Upper body of a round robot cleaner, 200,000 a year. Datum: body centre at floor level, y forward, z up.
- Base: radius 115 at the seam, z 24. A notch at each side goes in to radius 105; its edges pass through (±110, 3.9) and (±110, 13.2) and slant 25° rearward on their way out. Outside radius 105 the upper body ends at the rear edge, the bumper at the front one. Six posts for 2.3 screws from below have their seats at z 44, in cups 1.2 deep: radius 108 at −10, −58, −122, −170°; and (±38, 88).
- Front bumper: inner radius 105.3. Its three posts on the base, 8 across at radius 108 and 20, 90 and 160°, reach z 45.2.
- Lid: top z 56, radius 97.6, front edge hollow, R385 through y 14.2. Tongues at x ±88 reach y 27.2. Its rear catch hooks rearward under an edge at y −92.5, z 42.4; a fingertip lifts it there.
- Dust box: x ±64, y −73 to 10, lifts out. Fingers pinch its tabs (outer faces x ±68.8, y −19.5), which latch under z 41.5 against 3 N. Its cover's clips, 7 wide at y −37, reach out to x ±66.6 and down to z 40.8.
- Grille: 69 wide, at the rear.
- Control boss: screws at (0, 43), (±24, 88), seated at z 52. Its button's collar, 21 across at (31, 69.5), reaches down through the deck to z 54; the turret's flange, 40 across at (0, 69.5), lies on the deck.
- Brush shafts: (±74, 34), tops z 50.9, pushed upward when brushes are fitted.

The shell joins many neighbours, so I want one moulding that draws straight up and down. ABS gives a stiff, good-looking skin, with 1.4 mm walls and 1° draft. The walls of the hollow under the deck, from z 51.6 to 54.6, have 1° too, 0.05 mm over their 3 mm; plumb, they would scrape along the core as the shell is ejected.

The lid lies in a recess with its floor at z 53 and 0.8 mm of gap round it. A scoop 24 mm wide runs under the lid's rear edge for the fingertip. The catch hangs in a shaft that is open below, so its keeper edge needs no slide. That edge's face leans back 1.3 mm to lead the catch in.

The box's bay has 1.2 mm walls and 0.4 mm of gap. A hollow at each side reaches x 88, which leaves about 19 mm for a finger beside each tab. The hollow's floor ends at x 69.1, and the tabs latch under that edge.

Bosses with 1.8 mm pilot holes come down to the six posts. Two ribs end 0.3 mm above the brush shafts and back them when a brush is pushed on.

The model, in build123d:

```python
"""Top shell."""

import math
from functools import cache
from build123d import *

DRAFT, RIB_DRAFT = 1, 0.6
WALL, THIN, RIB = 1.4, 1.2, 0.9  # shells, inner housings, tips of ribs
PILOT = 1.8
CLEAR = 2.6
BOSS = 4.6
RUN = 0.2
LEAD_IN = 0.3
BODY_R, FRONT_R, DECK_R = 115, 105, 102
SEAM = 24
LEDGE = 53
DECK = 56
CEILING = DECK - WALL
PLATE = LEDGE - WALL
SHELL_EDGE = 3.5
DECK_EDGE = 0.7
NOTCH_X = 110
NOTCH_REAR = 3.9
NOTCH_SLANT = 25
RIM_R = 105.3
SKIRT_Y, SKIRT_Z = 21, 49  # behind the bumper the top shell's wall ends higher
GRILLE_W = 69
GRILLE_R = 110.8
SCOOP_R, SCOOP_Y, SCOOP_Z = 12.2, -97.5, 57.5
SCOOP_END = -95  # the scoop runs on under the lid's edge
POST_R = 108
POST_TOP = 44
SHELL_ANGLES = (-10, -58, -122, -170)
DECK_POST = (38, 88)
OVAL_Y = 69.5
OVAL_SCREWS, OVAL_SEAT = ((0, -26.5), (24, 18.5), (-24, 18.5)), 52
TURRET_D = 37
BUTTON_X = 31
BUTTON_BORE = 18.6
LID_R, LID_Y, LID_ARC, LID_CORNER, LID_GAP, LID_EDGE = 97.6, 14.2, 385, 7, 0.8, 0.3
CATCH_W = 8
KEEPER_Z = 42.4
KEEPER_LEAN = 1.3
KEEPER_Y = SCOOP_END + THIN + KEEPER_LEAN
TONGUE_X = 88
TONGUE_W = 8
TONGUE_Y = 24
TONGUE_TIP = 27.2
SHAFT_D = 3
BRUSH_X = 74
BRUSH_Y = 34
BELT_Z = 49.2
PULLEY_W = 3.4
PULLEY_TOP = BELT_Z + PULLEY_W / 2
BOX_W = 128
BOX_FRONT = 10
BOX_REAR = -73
BOX_CORNERS = (6, 22)
BOX_GAP = 0.4
FINGER_X, FINGER_Y, FINGER_W, FINGER_R, BAY_Z = 88, -27, 38, 12, 41.5  # hollows beside the box
CLIP_X = 65.2
CLIP_Y = -37
CLIP_W = 7
TAB_X = 67
TAB_Y = -19.5
TAB_W = 10
TAB_T = 1.8
LATCH_PLAY = 0.3
LATCH_X = TAB_X + TAB_T + LATCH_PLAY
ADD, CUT, COMMON = Mode.ADD, Mode.SUBTRACT, Mode.INTERSECT
ON_END = (Align.CENTER, Align.CENTER, Align.MIN)


def lean(high, angle=DRAFT):
    return abs(high) * math.tan(math.radians(angle))


def polar(r, angle):
    return r * math.cos(math.radians(angle)), r * math.sin(math.radians(angle))


def both(x, *rest):
    return (x, *rest), (-x, *rest)


SHELL_POSTS = [*(polar(POST_R, a) for a in SHELL_ANGLES), *both(*DECK_POST)]
OVAL_AT = Location((0, OVAL_Y, 0))
BUTTON_AT = Location((BUTTON_X, OVAL_Y, 0))
CATCH_AT = Location((0, KEEPER_Y, 0))


def rod(d, z0, z1, mode=ADD):
    with Locations((0, 0, min(z0, z1))):
        Cylinder(d / 2, abs(z1 - z0), align=ON_END, mode=mode)


def taper(d0, z0, d1, z1, mode=ADD):
    (z0, d0), (z1, d1) = sorted(((z0, d0), (z1, d1)))
    with Locations((0, 0, z0)):
        Cone(d0 / 2, d1 / 2, z1 - z0, align=ON_END, mode=mode)


def peg(d, root, tip, mode=ADD, angle=DRAFT):
    """A boss, or the hole of a core pin: d across at its tip, and wider by its draft at the root."""
    taper(d + 2 * lean(tip - root, angle), root, d, tip, mode)


def tapered(outline, root, tip, angle=DRAFT):
    """The outline at height root, narrowing by its draft toward tip."""
    pull = Plane((0, 0, root), z_dir=(0, 0, tip - root))
    with BuildPart() as prism:
        extrude(outline.moved(Location((0, 0, root))), abs(tip - root), dir=pull.z_dir)
        draft([f for f in prism.faces() if abs(f.normal_at().Z) < 0.5], pull, angle)
    return prism.part


def oblong(left, right, rear, front, radius=0, more=0):
    with BuildSketch() as outline:
        with Locations(((left + right) / 2, (rear + front) / 2)):
            Rectangle(right - left + 2 * more, front - rear + 2 * more)
        if radius:
            fillet(outline.vertices(), radius + more)
    return outline.sketch


def block(wide, long, root, tip, mode=ADD, radius=0, angle=RIB_DRAFT):
    """A rib, pad or pocket: wide and long at its tip, and larger by its draft at the root."""
    add(tapered(oblong(-wide / 2, wide / 2, -long / 2, long / 2, radius, lean(tip - root, angle)), root, tip, angle), mode=mode)


def pilot(mouth, end):
    """The hole for a thread-forming screw: drafted, and PILOT across in the middle of the thread."""
    peg(PILOT - 2 * lean(abs(end - mouth) - 3, RIB_DRAFT), mouth, end, CUT, RIB_DRAFT)
    taper(PILOT + 2 * LEAD_IN, mouth, PILOT, mouth + math.copysign(LEAD_IN, end - mouth), CUT)


def screw_boss(root, tip, bottom):
    peg(BOSS, root, tip, angle=RIB_DRAFT)
    pilot(tip, bottom)


@cache
def dome(end, edge, inset=0):
    """The round body from the seam up or down to the height end, with a rounded edge; or what lies inset within it."""
    tip = end - math.copysign(inset, end - SEAM)
    with BuildPart() as body:
        peg(2 * (BODY_R - inset - lean(tip - SEAM)), SEAM, tip)
        fillet(body.edges().filter_by(GeomType.CIRCLE).sort_by(Axis.Z)[-1 if end > SEAM else 0], edge - inset)
    return body.part


def notch_edge(y, more):
    """Two points of a side notch's slanted edge, moved forward by more."""
    return [(x, y + more / math.cos(math.radians(NOTCH_SLANT)) - lean(1, NOTCH_SLANT) * (x - NOTCH_X)) for x in (NOTCH_X - 12, NOTCH_X + 12)]


def behind(y, more):
    """All that lies behind that edge of both side notches."""
    inner, outer = notch_edge(y, more)
    with BuildSketch() as outline:
        Polygon((outer[0], -outer[0]), outer, inner, (-inner[0], inner[1]), (-outer[0], outer[1]), (-outer[0], -outer[0]), align=None)
    return outline.sketch


@cache
def shell_body(inset=0):
    """The top shell without its deck: the rear rim, and the ledge within it."""
    with BuildPart() as body:
        add(dome(DECK, SHELL_EDGE, inset))
        add(tapered(behind(NOTCH_REAR, -inset), SEAM, DECK + 1), mode=COMMON)
        peg(2 * (RIM_R + min(inset, THIN)), DECK, LEDGE - inset, CUT)
        peg(2 * (FRONT_R - inset - lean(LEDGE - inset - SEAM)), SEAM, LEDGE - inset)
    return body.part


def lid_outline(more=0):
    with BuildSketch() as outline:
        with Locations(Rotation(0, 0, 90)):
            Circle(LID_R + more)
        with Locations((0, LID_Y + LID_ARC)):
            Circle(LID_ARC - more, mode=CUT)
        fillet(outline.vertices().group_by(Axis.Y)[-1], LID_CORNER + more)
    return outline.sketch


def box_outline(more=0, fingers=False):
    """The dust box at its rim; with fingers, its bay with a hollow at each side."""
    with BuildSketch() as outline:
        add(oblong(-BOX_W / 2, BOX_W / 2, BOX_REAR, BOX_FRONT, more=more))
        fillet(outline.vertices().group_by(Axis.Y)[-1], BOX_CORNERS[0] + more)
        fillet(outline.vertices().group_by(Axis.Y)[0], BOX_CORNERS[1] + more)
        if fingers:
            add(oblong(-FINGER_X, FINGER_X, FINGER_Y - FINGER_W / 2, FINGER_Y + FINGER_W / 2, FINGER_R, more))
            fillet([v for v in outline.vertices() if abs(abs(v.X) - BOX_W / 2 - more) < 0.01 and abs(abs(v.Y - FINGER_Y) - FINGER_W / 2 - more) < 0.01], 3 - more)
    return outline.sketch


def grille_window(less=0):
    more = lean(DECK - SEAM, RIB_DRAFT) - less
    with BuildSketch() as outline:
        add(oblong(-GRILLE_W / 2, GRILLE_W / 2, -BODY_R - 5, -DECK_R + 5, more=more))
        Circle(GRILLE_R - more, mode=CUT)
    return tapered(outline.sketch, SEAM, DECK + 1, RIB_DRAFT)


def skirt_relief():
    return tapered(oblong(-BODY_R, BODY_R, SKIRT_Y, BODY_R), SEAM, SKIRT_Z, 3)


def catch_pocket(more=0):
    """The shaft in which the lid's catch hangs, out of a finger's reach, about its keeper's edge."""
    return tapered(oblong(-CATCH_W / 2 - 0.5, CATCH_W / 2 + 0.5, -KEEPER_LEAN, 3.4, more=more), LEDGE, KEEPER_Z)


def tongue_windows():
    """Through the wall and the floor of the lid's recess: the tongues dip into them as the lid tilts."""
    with BuildPart() as windows:
        with Locations(*both(TONGUE_X, TONGUE_Y + 0.5)):
            block(TONGUE_W + 2 * LEAD_IN, 2 * (TONGUE_TIP - TONGUE_Y) + 1, PLATE, CEILING)
    return windows.part


def scoop_bowl(more=0):
    with BuildPart() as bowl:
        with Locations((0, SCOOP_Y, SCOOP_Z)):
            Sphere(SCOOP_R + more, rotation=(0, 0, 90))
        add(tapered(oblong(-2 * SCOOP_R, 2 * SCOOP_R, -BODY_R, SCOOP_END + more), SCOOP_Z, SEAM), mode=COMMON)
    return bowl.part


def deck_hollow():
    """The underside of the deck round the lid's recess, narrowing by its draft toward the ceiling."""
    less = lean(CEILING - PLATE)
    with BuildPart() as hollow:
        peg(2 * (DECK_R - THIN - less), PLATE, CEILING)
        add(tapered(lid_outline(LID_GAP + THIN + less), CEILING, PLATE), mode=CUT)
        with Locations((0, SCOOP_Y)):
            block(2 * (SCOOP_R + THIN), 2 * SCOOP_R, CEILING, PLATE, CUT, angle=DRAFT)
    return hollow.part


@cache
def make_top_shell():
    with BuildPart() as shell:
        add(shell_body())
        peg(2 * DECK_R - 0.1, LEDGE, DECK)
        fillet([e for e in shell.edges().group_by(Axis.Z)[-1].filter_by(GeomType.CIRCLE) if e.radius < RIM_R + 1], DECK_EDGE)
        add([shell_body(WALL), skirt_relief()], mode=CUT)
        add(deck_hollow(), mode=CUT)
        with BuildPart():  # the wall of the finger scoop behind the lid
            add(scoop_bowl(WALL))
            rod(2 * BODY_R, CEILING, SCOOP_Z, CUT)
            rod(2 * RIM_R + 1, LEDGE, DECK, CUT)
        with Locations(CATCH_AT):
            add(catch_pocket(THIN))
        add(tapered(lid_outline(LID_GAP), DECK, LEDGE), mode=CUT)
        fillet(shell.edges(Select.LAST).group_by(Axis.Z)[-1], LID_EDGE)
        add(scoop_bowl(), mode=CUT)
        with BuildPart(mode=Mode.PRIVATE) as shaft:  # the keeper's face leans back, to lead the catch in
            with BuildSketch(Plane.YZ):
                Polygon((0.05 - KEEPER_LEAN, LEDGE), (0, KEEPER_Z), (CATCH_W, KEEPER_Z), (CATCH_W, LEDGE), align=None)
            extrude(amount=CATCH_W, both=True)
            add(catch_pocket(), mode=COMMON)
        with Locations(CATCH_AT):
            add(shaft.part, mode=CUT)
        add([tongue_windows(), grille_window()], mode=CUT)
        # bay of the dust box, with floors in its finger hollows
        add(tapered(box_outline(BOX_GAP + THIN, True), PLATE, BAY_Z))
        add(tapered(box_outline(BOX_GAP, True), LEDGE, BAY_Z + THIN), mode=CUT)
        add(tapered(box_outline(BOX_GAP - lean(LEDGE - BAY_Z - THIN)), BAY_Z + THIN, BAY_Z), mode=CUT)
        with Locations((0, TAB_Y)):
            block(2 * LATCH_X, TAB_W + 2, BAY_Z + THIN, BAY_Z, CUT)  # the box's tabs latch under these edges
        with Locations((0, CLIP_Y)):
            block(2 * (CLIP_X + WALL + BOX_GAP), CLIP_W + 2, BAY_Z + THIN, BAY_Z, CUT)  # room for the cover's clips
        with Locations(*both(BRUSH_X, BRUSH_Y)):  # back the brush shafts while a brush is pushed on
            block(RIB, SHAFT_D, CEILING, PULLEY_TOP + LATCH_PLAY)
        with Locations(OVAL_AT):  # under the oval boss
            rod(TURRET_D - 6, CEILING, DECK, CUT)
            with Locations(*OVAL_SCREWS):
                peg(BOSS + RUN + 2 * THIN, CEILING, OVAL_SEAT - THIN)
                peg(BOSS + RUN, DECK, OVAL_SEAT, CUT, 2)
                rod(CLEAR, OVAL_SEAT - THIN, OVAL_SEAT, CUT)
        with Locations(BUTTON_AT):
            rod(BUTTON_BORE + 2 * THIN + 0.4, CEILING, DECK, CUT)
        with Locations(*SHELL_POSTS):
            screw_boss(CEILING, POST_TOP, CEILING)
    return shell.part


result = make_top_shell()
```
